- Carries the rear of a trailer's left fender, and the step bolted over it, from the frame rail.
- Datum: the axle's centre for heights and distances to the rear; the rail's outer face for distances outboard.
- Rail: upright steel face, 180 to 240 mm high.
- Fender: from 78 to 263 mm outboard, with edges rounded to 7.5 mm. Its flat rear slope leans forward 22.5 degrees from vertical. The slope's middle is 341 mm to the rear and 181 mm high.
- Two M6 bolts, square to the slope and 14 mm below its middle, 102.5 and 238.5 mm outboard. They also hold the step's foot, which lies outermost.
- A 7 mm lamp lead leaves the rail 290 mm to the rear and 210 mm high, and must climb to the lamp without chafing.
- Load: 1 kN down at the fender's middle. A front support steadies the fender fore and aft.
- Road spray, salt water; 600 needed yearly.

The arm has to leave the rail as a stiff bracket and end as something thin enough to lie between fender and step. One piece of 3 mm S355 plate does both, laser cut and bent once on the press brake, then welded to the rail and galvanised with it.

For the first 74 mm it is an angle: a level leaf, 228 mm above the axle, and a leaf in the plane of the fender's slope. The level leaf stops 4 mm short of the fender's side. The sloping leaf runs on alone as a tongue, 60 mm wide, and ends where the fender's edge begins to round.

The tongue stands nearly on edge under the load. At its root, 96.5 mm from the fender's middle, 1,000 x cos 22.5° x 96.5 / 1,800 mm³ gives 50 MPa. The sideways share goes into the fender and its front support.

Two 6.6 mm holes take the bolts. A 14 mm hole in the level leaf takes the lead in a grommet.

The model, in FreeCAD:

```python
"""Left rear arm. x runs to the rear and z up from the axle's centre; y runs to the right from the trailer's middle, so the rail's outer face is at y = -622."""

import FreeCAD as App
import Part
from FreeCAD import Vector
from math import cos, radians, sin


def sind(a): return sin(radians(a))


def cosd(a): return cos(radians(a))


SIDES = (-1, 1)  # left, right
M6 = 6.6
CABLE_HOLE = 14
RAIL = (40, 60, 2.5)
RAIL_Y = 602
RAIL_OUT = RAIL_Y + RAIL[0] / 2
FENDER_Y = 792.5
LEG_X = 362
LEG_Z = 130
FACET_ANGLE = 22.5
FACET_LENGTH = 110
FENDER_BOLT_Y, FENDER_BOLT_UP, LAP = 68, -14, -30
ARM_T = 3
ARM_Z = 228
ARM_REAR = 262
ARM_TIP = 878
ARM_STUB = 696
TAIL_CABLE_X = 290
TAIL_CABLE_Y = 660


def facet(out, up, end=1):
    """(x, z) beside the middle of the fender's rear (1) or front (-1) facet."""
    along = FACET_LENGTH / 2 + up
    return end * (LEG_X - along * sind(FACET_ANGLE) + out * cosd(FACET_ANGLE)), LEG_Z + along * cosd(FACET_ANGLE) + out * sind(FACET_ANGLE)


def prism(points, y_from, y_to):
    """The closed (x, z) outline, extruded from y_from to y_to."""
    corners = [Vector(x, y_from, z) for x, z in points]
    face = Part.Face(Part.makePolygon(corners + corners[:1]))
    return face.extrude(Vector(0, y_to - y_from, 0))


def fillet_at(shape, radius, point):
    """Fillet the edge whose middle is at the point."""
    edge = min(shape.Edges, key=lambda e: e.CenterOfMass.distanceToPoint(point))
    return shape.makeFillet(radius, [edge])


side = -1

top = (ARM_Z - facet(ARM_T, 0)[1]) / cosd(FACET_ANGLE)
under = (ARM_Z - ARM_T - facet(0, 0)[1]) / cosd(FACET_ANGLE)
outer, inner = facet(ARM_T, top), facet(0, under)
bend_y = side * (RAIL_OUT + ARM_STUB) / 2

# the folded stub beside the rail
stub = prism([
    facet(ARM_T, LAP), outer, (ARM_REAR, ARM_Z),
    (ARM_REAR, ARM_Z - ARM_T), inner, facet(0, LAP),
], side * RAIL_OUT, side * ARM_STUB)
stub = fillet_at(stub, 2 * ARM_T, Vector(outer[0], bend_y, outer[1]))
stub = fillet_at(stub, ARM_T, Vector(inner[0], bend_y, inner[1]))

# the flat strip along the fender's facet
strip = prism(
    [facet(0, LAP), facet(ARM_T, LAP), facet(ARM_T, -LAP), facet(0, -LAP)],
    side * ARM_STUB, side * ARM_TIP,
)

bolt_x, bolt_z = facet(ARM_T, FENDER_BOLT_UP)
inward = Vector(-cosd(FACET_ANGLE), 0, -sind(FACET_ANGLE))

holes = [
    Part.makeCylinder(M6 / 2, ARM_T, Vector(bolt_x, side * FENDER_Y + s * FENDER_BOLT_Y, bolt_z), inward)
    for s in SIDES
]
holes.append(Part.makeCylinder(
    CABLE_HOLE / 2, ARM_T, Vector(TAIL_CABLE_X, side * TAIL_CABLE_Y, ARM_Z - ARM_T)
))

result = stub.fuse(strip).removeSplitter().cut(holes)
Part.show(result)
```
